For the trailing caster of a small indoor robot we need the wheel. It runs on a fixed steel rivet, 4 mm in diameter, set across a fork whose cheeks are 16 mm apart inside. The rivet's centre is 12.5 mm above the floor, and the nearest part above it is 18.3 mm from that centre.

The wheel carries up to 7 N and rolls at up to 0.7 m/s over smooth floors and thin mats. The caster swings round whenever the robot turns, so the wheel also scrubs sideways and must neither catch nor mark the floor. Nobody will oil it. The fork's cheeks are plated sheet steel and must not be rubbed by the rolling part of the wheel. We build 5,000 robots a year with one of these each.

The rivet's height fixes the diameter at 25 mm. The rest is free, and a plain round body suits turning from PA6 bar in one chucking. At 5,000 a year that needs no mould, and a solid nylon section 13 mm thick would sink and form voids if moulded.

Nylon runs dry on the rivet. The pressure is only 7 / (4 x 15.4) = 0.11 MPa, at about 530 rpm. The bore is 4.2 mm.

The tread is 13 mm wide, which keeps it 1.5 mm off each cheek. Only a small hub, 8 mm across and 15.4 mm long, can touch the fork. It guides the wheel with 0.3 mm of play on each side, and its short radius keeps the friction low. A 45-degree cone joins hub and side face.

The tread's edges are rounded by 1.5 mm, so that the wheel slides over a mat when the caster swings.

The part in OpenSCAD (millimetres):

```openscad
// Caster wheel.

$fn = 96;

CASTER_D = 25;
CASTER_W = 13;
CASTER_EDGE_R = 1.5;
CASTER_HUB_D = 8;
CASTER_HUB_W = 15.4;
CASTER_BORE = 4.2;

// The hub, with 45 degree shoulders down to the faces of the wheel.
module hub_profile() {
    shoulder_r = (CASTER_HUB_D + CASTER_HUB_W - CASTER_W) / 2;
    polygon([
        [CASTER_BORE / 2, -CASTER_HUB_W / 2],
        [CASTER_HUB_D / 2, -CASTER_HUB_W / 2],
        [shoulder_r, -CASTER_W / 2],
        [shoulder_r, CASTER_W / 2],
        [CASTER_HUB_D / 2, CASTER_HUB_W / 2],
        [CASTER_BORE / 2, CASTER_HUB_W / 2]
    ]);
}

// The disc, rounded at its outer edges.
module disc_profile() {
    edge_x = CASTER_D / 2 - CASTER_EDGE_R;
    hull() {
        translate([CASTER_BORE / 2, -CASTER_W / 2])
            square([edge_x - CASTER_BORE / 2, CASTER_W]);
        for (side = [-1, 1])
            translate([edge_x, side * (CASTER_W / 2 - CASTER_EDGE_R)])
                circle(r = CASTER_EDGE_R);
    }
}

module wheel() {
    rotate_extrude()
        union() {
            hub_profile();
            disc_profile();
        }
}

wheel();
```
